- Protects the encoder at the back of a servo motor, and comes off for service.
- Mates with the rear section. From that joint face: a 99 mm bore 3.5 mm deep, a 1.5 mm cord O-ring of 100 mm bore in a 1.15 mm step round it, and M3 threads 6.3 mm deep at (±28, ±48.5).
- Encoder inside: 58 mm across, its screw head ending 25.7 mm behind the joint. Its cable swings out to radius 40, up to 16 mm behind the joint.
- Room behind the joint: 63 mm.
- No working load, only knocks and hose water (IP65), in air up to 40 °C.
- 2,500 a year.

A cup that must take knocks and press evenly on an O-ring is best in metal. At this volume it is die cast in A380, then the joint face and spigot are turned, the holes drilled and the outside painted.

The cup is 97 mm across with a 3 mm wall, which leaves about 5 mm outside the cable. It is 44 mm high, well within the room. Its sides draft by 2° to leave the die, and the end is rounded at R16, with four corner lobes at R12.

A 98.92 mm spigot, 3 mm long, centres it with 0.08 mm of play and backs the O-ring from inside. The 2.5 mm rim lies metal on metal outside the ring, so the squeeze is set by the step and not by screw torque. M3 x 8 screws then reach 5.5 mm into their threads.

The part in build123d (millimetres):

```python
"""Cover."""

from math import radians, tan
from build123d import *

FRAME = 108
RAIL_W = 64  # the flats at +Y and -Y, before draft; those at +X and -X are SIDE_W
WAIST_D = 107.5  # circle that rounds the outline between the flats, before draft
EDGE_R = 1.8
DRAFT = 0.5  # the flats lean in toward the rear
CORE_DRAFT = 1.5
STOCK = 0.6  # left on cast faces that are machined
LEAD = 0.5
SLIP = 0.04  # comes off the spigot's radius
HOUSING_L = 95
REAR_L = 32
SIDE_W = 40
COVER_SCREW_X, COVER_SCREW_Y = 28, 48.5
COVER_L, RIM_T, COVER_D, COVER_DRAFT = 44, 2.5, 97, 2
DOME_R, LOBE_R, LOBE_GAP, LOBE_FLARE = 16, 12, 36, 12
COVER_WALL = 3
COVER_SEAT_D = 99
COVER_SPIGOT_L = 3
CLEARANCE = {2.5: 2.9, 3: 3.4, 4: 4.5, 5: 5.5, 6: 6.6}
REAR_Z = HOUSING_L
COVER_Z = REAR_Z + REAR_L
UP = (Align.CENTER, Align.CENTER, Align.MIN)


def lean(length, angle=DRAFT):
    return length * tan(radians(angle))


def four(x, y):
    return [(x, y), (-x, y), (-x, -y), (x, -y)]


COVER_SCREWS = four(COVER_SCREW_X, COVER_SCREW_Y)
COVER_SPIGOT_R = (COVER_SEAT_D - 2 * SLIP) / 2
COVER_SPIGOT = [(COVER_SPIGOT_R - LEAD, -COVER_SPIGOT_L), (COVER_SPIGOT_R, LEAD - COVER_SPIGOT_L), (COVER_SPIGOT_R, 0)]


def section(*corners):
    """A half section to revolve about Z; a third number rounds that corner."""
    with BuildSketch(Plane.XZ) as half:
        Polygon(*[corner[:2] for corner in corners], align=None)
        for corner in corners:
            if len(corner) > 2:
                fillet(half.vertices().sort_by_distance(corner[:2])[0], corner[2])
    return half.sketch


def outline(station, at, side=RAIL_W):
    """The motor body's outline at a distance behind the motor's front face, drawn at height at."""
    less = 2 * lean(station + STOCK)
    with BuildSketch(Plane.XY.offset(at)) as cross:
        Rectangle(RAIL_W - less, FRAME - less)
        Rectangle(FRAME - less, RAIL_W - less if side == RAIL_W else side)
        Circle((WAIST_D - less) / 2)
        fillet(cross.vertices().filter_by(lambda v: abs(v.X) > SIDE_W / 4 and abs(v.Y) > SIDE_W / 4), EDGE_R)
    return cross.sketch


def dome(edge_r, less=0.0):
    """Half section of the cover's cup with that edge radius, less a wall."""
    r = COVER_D / 2 - less
    return section((0, -STOCK), (r, -STOCK), (r - lean(COVER_L, COVER_DRAFT), COVER_L - less, edge_r - less), (0, COVER_L - less))


def cover_casting():
    with BuildPart() as lobes:
        revolve(dome(LOBE_R), Axis.Z)
        for plane in (Plane.XZ, Plane.YZ):
            with BuildSketch(plane):
                foot = LOBE_GAP / 2 - lean(COVER_L - DOME_R, LOBE_FLARE)
                top = foot + lean(COVER_L + 2, LOBE_FLARE)
                Polygon((-foot, -1), (foot, -1), (top, COVER_L + 1), (-top, COVER_L + 1), align=None)
            extrude(amount=FRAME, both=True, mode=Mode.SUBTRACT)
    with BuildPart() as casting:
        revolve(dome(DOME_R), Axis.Z)
        add(lobes.part)
        extrude(outline(COVER_Z, -STOCK, SIDE_W), amount=RIM_T + STOCK, taper=CORE_DRAFT)
        fillet(casting.edges().filter_by(GeomType.CIRCLE).filter_by(lambda e: abs(e.radius - COVER_D / 2) < 0.2 and abs(e.center().Z - RIM_T) < 0.01), 0.8)
        revolve(dome(DOME_R, COVER_WALL), Axis.Z, mode=Mode.SUBTRACT)
        # Spigot
        inner, tip = COVER_D / 2 - COVER_WALL, -COVER_SPIGOT_L - STOCK
        revolve(section((inner, -STOCK), (COVER_SPIGOT_R + STOCK, -STOCK), (COVER_SPIGOT_R + STOCK - 0.2, tip), (inner + 0.2, tip)), Axis.Z)
    return casting.part


with BuildPart() as cover:
    add(cover_casting())
    revolve(section((0, -5), (FRAME, -5), (FRAME, 0), *COVER_SPIGOT[::-1], (0, -COVER_SPIGOT_L)), Axis.Z, mode=Mode.SUBTRACT)
    with Locations(*COVER_SCREWS):
        Cylinder(CLEARANCE[3] / 2, RIM_T, align=UP, mode=Mode.SUBTRACT)

result = cover.part
```
